This piece carries every other part of a hand-cranked meat grinder and holds it to a table edge. Datum: where the barrel and hopper axes cross; "ahead" is toward the outlet.

- Plate: 54 mm across, 5 mm thick, front face 75.5 mm ahead, free to move 1.5 mm back; 5 mm half-round notch on top. It must not turn.
- Knife behind it: up to 47 mm across, 7 mm thick.
- Ring nut: M60 × 2, thread from 72.5 to 65 mm ahead, lugs to 43.5 mm radius.
- Auger: 35.6 mm flight, 36.6 mm collar, 14.85 mm journal; a 28 × 1 mm washer bears on the body 24 mm behind.
- Crank: starts 55.5 mm behind.
- Clamp screw: M8, upright, on the hopper's axis; 25.5 mm pad.
- Tables 12 to 28 mm thick; a 40 mm dish passes under the ring.
- Loads: 20 N m crank torque, 800 N thrust, 2,000 N clamping.
- Meat, washing, oil. 50,000 a year.

Hopper, barrel and clamp in one piece leave no joint to machine or clean, so I cast them together in grey iron, in sand with one core, and tin them.

The bore is 37 mm, 0.7 mm clear of the flight each side. Six cast ribs stop the meat from turning. The seat is 54.2 mm wide and 5 mm deep; its mouth lies 1.5 mm behind the plate's face, so the ring can follow wear. A 4 mm half-round nib, left standing when the seat is milled, holds the plate: 770 N on 20 mm² is about 38 MPa. The rear bearing is 15 mm across and 19 mm long behind its lead-in chamfer.

The feet stand 90 mm below the axis, leaving 46.5 mm under the ring's lugs. An arch between them puts the load on two soles, spread over 49 mm against tipping. The C-frame is a 5 mm web with a bead behind and a ledge in front, which puts iron where bending is highest.

The part in CadQuery (millimetres):

```python
"""Body."""

from math import cos, hypot, radians, sin
import cadquery as cq

PLATE_D = 54
PLATE_X, PLATE_PROUD = -75.5, 1.5  # its front face stands ahead of the barrel's mouth
NIB_D = 4
NIB_ROOT_R = 1
RUN_OUT_D = 8.1
RUN_OUT_L = 3.8
MOUTH_X = PLATE_X + PLATE_PROUD
RING_M = 60
THREAD_END_X = -60
LEAD_IN = 1.3
BARREL_X, BARREL_R = (-58, 30), (25.2, 24)  # front and rear
BOSS_D, BOSS_X, BEARING_D = 25, 44, 15
BAND_H, BANDS = 0.9, [(2.5, 41, -32, -8), (-41, -2.5, 26.5, 29), (-93, -87, 26.5, 29)]  # from and to in degrees above level; the x between which it fades out
THROAT_R, THROAT_Z, FLARE, RIM_R, RIM_Z, LIP = 22.5, 22, (27.3, 49), 38.5, 68, 2.2
WALL, BORE_D, THRUST_X = 4, 37, 24
SEAT_D, SEAT_DEPTH, KNIFE_ROOM_D, KNIFE_ROOM_X = 54.2, 5, 48, -63  # for size 5 plates to 54 and knives to 47
RIB_RAMP, BEARING_CHAMFER = 3, 1  # they lead the auger in
RIBS, RIB_CREST, RIB_FOOT, RIB_STOCK = 6, 4, 18, 1.6
BORE = [(MOUTH_X, KNIFE_ROOM_D), (KNIFE_ROOM_X, KNIFE_ROOM_D), (KNIFE_ROOM_X, BORE_D + 2 * RIB_RAMP), (KNIFE_ROOM_X + RIB_RAMP, BORE_D), (THRUST_X, BORE_D),
        (THRUST_X, BEARING_D + 2 * BEARING_CHAMFER), (THRUST_X + BEARING_CHAMFER, BEARING_D)]  # x, diameter
WEB_T, BEAD_W, BEAD_T = 5, 9, 5
SPINE = [(28, -22), (18.5, -26), (14, -36), (17.5, -47.5), (28.5, -58.5), (34, -72), (34.7, -95), (33.5, -122), (28, -137.5), (17, -144.8), (4, -146.3)]
GAP_X, GAP_TOP, GAP_R, LEDGE_W, LEDGE_T = 15.5, -70.5, 6, 14, 10
COLUMN_W, COVE_R, CROSS_RIB_T = 16, 6, (5.2, 3.6)  # the cross rib at its root and at its edge
CROSS_RIB = [(-12, 15), (-48, 13.5), (-87, 20)]  # height, reach to each side
JAW_Z, JAW_L, JAW_W, FOOT_T, FOOT_R, ARCH_W, ARCH_H = -90, 49, 18, 4.5, 7, 30, 5.5
GUSSET = [(0, 28, 17), (7, 16, 16.6), (19.5, 4.2, 15.6)]  # reach, height above the feet's soles, width
NUT_D, NUT_TOP, NUT_BOTTOM = 19, -128, -149
NUT_BLEND = [(3, 17.5, 19.5), (13, 4.5, 14)]  # x, width, height
PANEL_AT, PANEL_W, PANEL_L, PANEL_H = (27.5, -102.5), 5, 41, 1
CLAMP_M = 8


def polar(r, angle):
    return r * cos(radians(angle)), r * sin(radians(angle))


def outline(*points):
    return cq.Sketch().polygon([*points, points[0]])


def corners(sketch, *points):
    """The sketch, with its corners nearest to these points selected."""
    near = [cq.selectors.NearestToPointSelector((*p, 0)) for p in points]
    return sketch.reset().vertices(sum(near[1:], near[0]))


def rounded_rect(width, height, r):
    return cq.Sketch().rect(width, height).vertices().fillet(r)


def smooth_loft(plane, sections):
    """A loft through sketches on the named plane, spaced by the distances between them."""
    place = cq.Plane.named(plane).location
    wires = [face.outerWire().moved(place) for section in sections for face in section]
    return cq.Workplane(obj=cq.Solid.makeLoft(wires, False))


def barrel_r(x):
    return BARREL_R[0] + (BARREL_R[1] - BARREL_R[0]) * (x - BARREL_X[0]) / (BARREL_X[1] - BARREL_X[0])


def barrel_and_hopper():
    cove, rear = zip(BARREL_X, BARREL_R)
    root, end = (BARREL_X[1] + 1, BOSS_D / 2), (BOSS_X - 0.8, BOSS_D / 2)
    side = outline((MOUTH_X, 0), (BOSS_X, 0), end, root, rear, cove, (THREAD_END_X, RING_M / 2), (MOUTH_X, RING_M / 2))
    side = corners(side, cove, rear).fillet(3)
    side = corners(side, root, end).fillet(2)
    side = corners(side, (MOUTH_X, RING_M / 2)).chamfer(LEAD_IN)
    barrel = cq.Workplane("XY").placeSketch(side).revolve(360, (0, 0, 0), (1, 0, 0))
    hopper = (
        cq.Workplane("XZ")
        .moveTo(RIM_R - LIP, RIM_Z + LIP)
        .lineTo(0, RIM_Z + LIP)
        .lineTo(0, 0)
        .lineTo(THROAT_R, 0)
        .lineTo(THROAT_R, THROAT_Z)
        .spline([FLARE, (RIM_R - 1.5, RIM_Z - LIP)], tangents=[(0, 1), (0.6, 0.8)], includeCurrent=True)
        .threePointArc((RIM_R, RIM_Z), (RIM_R - LIP, RIM_Z + LIP))
        .close()
        .revolve(360, (0, 0, 0), (0, 1, 0))
    )

    def on_barrel(edge):
        p = edge.positionAt(0.5)
        return p.z > 5 and abs(p.x) < 25 and abs(hypot(p.y, p.z) - barrel_r(p.x)) < 0.01

    return barrel.union(hopper).edges().filter(on_barrel).fillet(4)


def band(a, b, fade, end):
    sections = []
    for x, sink in [(THREAD_END_X + 0.6, 0), (fade, 0), (end, 2)]:
        r = barrel_r(x) - sink
        sections.append(
            cq.Workplane("YZ", origin=(x, 0, 0))
            .moveTo(*polar(r + BAND_H, a))
            .threePointArc(polar(r + BAND_H, (a + b) / 2), polar(r + BAND_H, b))
            .lineTo(*polar(r - 0.2, b + 4))
            .lineTo(*polar(r - 3, (a + b) / 2))
            .lineTo(*polar(r - 0.2, a - 4))
            .close()
            .val()
        )
    return cq.Workplane(obj=cq.Solid.makeLoft(sections, True))


def bands():
    """Raised bands along the barrel's sides and belly, with flanks that leave the sand."""
    upper, lower, belly = [band(*sizes) for sizes in BANDS]
    return upper.union(lower).mirror("XZ", union=True).union(belly)


def column():
    """The cross-shaped post from barrel to jaw."""
    w, t, root, edge = COLUMN_W / 2, WEB_T / 2, CROSS_RIB_T[0] / 2, CROSS_RIB_T[1] / 2
    sections = []
    for z, reach in CROSS_RIB:
        half = [(w, t - 0.7), (root, t + 0.8), (edge, reach), (-edge, reach), (-root, t + 0.4), (-w, t)]
        cross = outline(*half, *[(x, -y) for x, y in reversed(half)])
        roots = [(x, s * y) for x, y in (half[1], half[4]) for s in (1, -1)]
        tips = [(x, s * y) for x, y in (half[0], half[2], half[3], half[5]) for s in (1, -1)]
        cross = corners(cross, *tips).fillet(1.5)
        cross = corners(cross, *roots).fillet(3)
        sections.append(cross.moved(cq.Location((0, 0, z))))
    return smooth_loft("XY", sections)


def jaw_plan():
    half = [(JAW_W / 2 + 0.6, 0), (JAW_W / 2, JAW_L / 2), (-JAW_W / 2, JAW_L / 2)]
    other = [(-x, -y) for x, y in half]
    return corners(outline(*half, *other), *half[1:], *other[1:]).fillet(FOOT_R)


def jaw():
    """The cross jaw: a gusset that spreads to two feet."""
    sections = [
        rounded_rect(width, height - 0.5, 1.5).moved(cq.Location((0, JAW_Z + (height + 0.5) / 2, y)))
        for y, height, width in GUSSET
    ]
    gusset = smooth_loft("XZ", sections).mirror("XZ", union=True)
    feet = (
        cq.Workplane("XY", origin=(0, 0, JAW_Z))
        .placeSketch(jaw_plan())
        .extrude(FOOT_T)
        .faces(">Z")
        .edges()
        .fillet(2)
    )
    return gusset.union(feet)


def clamp_frame():
    """The C: a web with a bead along its back, a ledge round the table's edge, and the screw's boss."""
    spine = cq.Workplane("XZ").spline(SPINE).val()
    bead = (
        cq.Workplane(cq.Plane(spine.startPoint(), (0, 1, 0), spine.tangentAt(0)))
        .ellipse(BEAD_W / 2, BEAD_T / 2)
        .sweep(spine, transition="transformed")
    )
    web = (
        cq.Workplane("XZ")
        .polyline([*SPINE[1:-1], (6, NUT_BOTTOM + 3), (6, NUT_TOP - 5), (GAP_X + 4, NUT_TOP - 5), (GAP_X + 4, GAP_TOP + 4), (1, GAP_TOP + 4), (1, SPINE[0][1]), (SPINE[0][0] - 3, SPINE[0][1])])
        .close()
        .extrude(WEB_T / 2, both=True)
    )

    gap = (
        cq.Workplane("XZ")
        .moveTo(0, GAP_TOP)
        .lineTo(GAP_X - GAP_R, GAP_TOP)
        .tangentArcPoint((GAP_R, -GAP_R))
        .lineTo(GAP_X, NUT_TOP - 0.6 + GAP_R)
        .tangentArcPoint((-GAP_R, -GAP_R))
        .lineTo(0, NUT_TOP - 0.6)
        .wire()
        .val()
    )
    half = [(LEDGE_W / 2, GAP_TOP + 0.4), (LEDGE_W / 2 - 0.5, GAP_TOP + 4.5), (WEB_T / 2 - 1, GAP_TOP + LEDGE_T)]
    other = [(-y, z) for y, z in reversed(half)]
    section = corners(outline((0, GAP_TOP), *half, *other), *half[:2], *other[1:]).fillet(2)
    ledge = cq.Workplane("YZ").placeSketch(section).sweep(gap, transition="transformed")

    rim = [(NUT_D / 2, NUT_BOTTOM + 0.4), (NUT_D / 2, NUT_TOP - 0.4)]
    nut_side = corners(outline((0, NUT_BOTTOM), *rim, (0, NUT_TOP)), *rim).fillet(2)
    nut = cq.Workplane("XZ").placeSketch(nut_side).revolve(360, (0, 0, 0), (0, 1, 0))
    blend_sections = [
        rounded_rect(width, height, width / 4).moved(cq.Location((0, (NUT_TOP + NUT_BOTTOM) / 2, x)))
        for x, width, height in NUT_BLEND
    ]
    blend = cq.Workplane("YZ").placeSketch(*blend_sections).loft()

    panel = (
        cq.Workplane("XZ", origin=(PANEL_AT[0], 0, PANEL_AT[1]))
        .placeSketch(rounded_rect(PANEL_W, PANEL_L, 1))
        .extrude(WEB_T / 2 + PANEL_H, both=True)
    )
    return bead.union(web).union(ledge).union(nut).union(blend).union(panel)


def body_outside():
    def in_seam(edge):
        return all(v.Z < 0 and abs(v.X) < COLUMN_W and abs(hypot(v.Y, v.Z) - barrel_r(v.X)) < 0.2 for v in edge.Vertices())

    outside = barrel_and_hopper().union(column()).edges().filter(in_seam).fillet(2.5)
    outside = outside.union(bands()).union(jaw()).union(clamp_frame())

    # the cove from the belly to the column's front
    x, z = -COLUMN_W / 2 + 0.2, -barrel_r(-COLUMN_W) - BAND_H + 0.2
    dx, dz = polar(COVE_R, 45)
    cove = (
        cq.Workplane("XZ")
        .moveTo(x - COVE_R, z)
        .lineTo(x - COVE_R, z + 2)
        .lineTo(x + 2, z + 2)
        .lineTo(x + 2, z - COVE_R)
        .lineTo(x, z - COVE_R)
        .threePointArc((x - COVE_R + dx, z - COVE_R + dz), (x - COVE_R, z))
        .close()
        .extrude(WEB_T / 2 - 0.5, both=True)
    )
    return outside.union(cove)


def body_room():
    """The cored hollow of barrel and hopper; the ribs keep the meat from turning with the auger."""
    crest = BORE_D / 2 - RIB_STOCK
    rib = [(crest, RIB_CREST / 2), (crest, -RIB_CREST / 2), (crest + 5, -RIB_FOOT / 2), (crest + 5, RIB_FOOT / 2)]
    turns = [cq.Location((0, 0, 0), (0, 0, 1), i * 360 / RIBS) for i in range(RIBS)]
    sections = [
        cq.Sketch()
        .circle(barrel_r(x) - WALL)
        .push(turns)
        .polygon([*rib, rib[0]], mode="s")
        .reset()
        .moved(cq.Location((0, 0, x)))
        for x in (MOUTH_X - 2, THRUST_X)
    ]
    room = cq.Workplane("YZ").placeSketch(*sections).loft()

    # the core's end is crowned and rounded
    end = outline((MOUTH_X - 3, 0), (THRUST_X - 1, 0), (THRUST_X - 2, BARREL_R[1] - WALL + 0.6), (MOUTH_X - 3, BARREL_R[0]))
    end = corners(end, (THRUST_X, BARREL_R[1])).fillet(3)
    room = room.intersect(cq.Workplane("XY").placeSketch(end).revolve(360, (0, 0, 0), (1, 0, 0)))

    r, lip = THROAT_R - WALL - 0.5, (RIM_R - LIP - 0.3, RIM_Z + LIP)
    throat = (
        cq.Workplane("XZ")
        .moveTo(*lip)
        .lineTo(0, lip[1])
        .lineTo(0, 6)
        .lineTo(r - 4, 6)
        .lineTo(r, 12)
        .lineTo(r, THROAT_Z)
        .spline([(FLARE[0] - WALL - 0.3, FLARE[1] + 1.5), (RIM_R - 2.6 * LIP, RIM_Z), lip], tangents=[(0, 1), (1, 0.2)], includeCurrent=True)
        .close()
        .revolve(360, (0, 0, 0), (0, 1, 0))
    )
    return room.union(throat)


def notched_disc(d, notch_d, corner_r):
    """The outline of the plate, and of its seat."""
    return (
        cq.Sketch()
        .circle(d / 2)
        .push([(PLATE_D / 2, 0)])
        .circle(notch_d / 2, mode="s")
        .reset()
        .vertices()
        .fillet(corner_r)
    )


bore = (
    cq.Workplane("XY")
    .polyline([(MOUTH_X, 0), (BOSS_X, 0), (BOSS_X, BEARING_D / 2), *[(x, d / 2) for x, d in reversed(BORE)]])
    .close()
    .revolve(360, (0, 0, 0), (1, 0, 0))
)
arch = (
    cq.Workplane("YZ")
    .moveTo(-ARCH_W / 2, JAW_Z)
    .threePointArc((0, JAW_Z + ARCH_H), (ARCH_W / 2, JAW_Z))
    .close()
    .extrude(JAW_W / 2 + 2, both=True)
)
seat = (
    cq.Workplane(cq.Plane((MOUTH_X, 0, 0), (0, 0, 1), (1, 0, 0)))
    .placeSketch(notched_disc(SEAT_D, NIB_D, NIB_ROOT_R))
    .extrude(SEAT_DEPTH)
)
clamp_thread = cq.Workplane("XY", origin=(0, 0, NUT_BOTTOM)).circle(CLAMP_M / 2).extrude(NUT_TOP - NUT_BOTTOM)
run_out = cq.Workplane("XY", origin=(0, 0, NUT_BOTTOM)).circle(RUN_OUT_D / 2).extrude(RUN_OUT_L)

result = body_outside().cut(body_room()).cut(bore).cut(arch).cut(seat).cut(clamp_thread).cut(run_out)
```
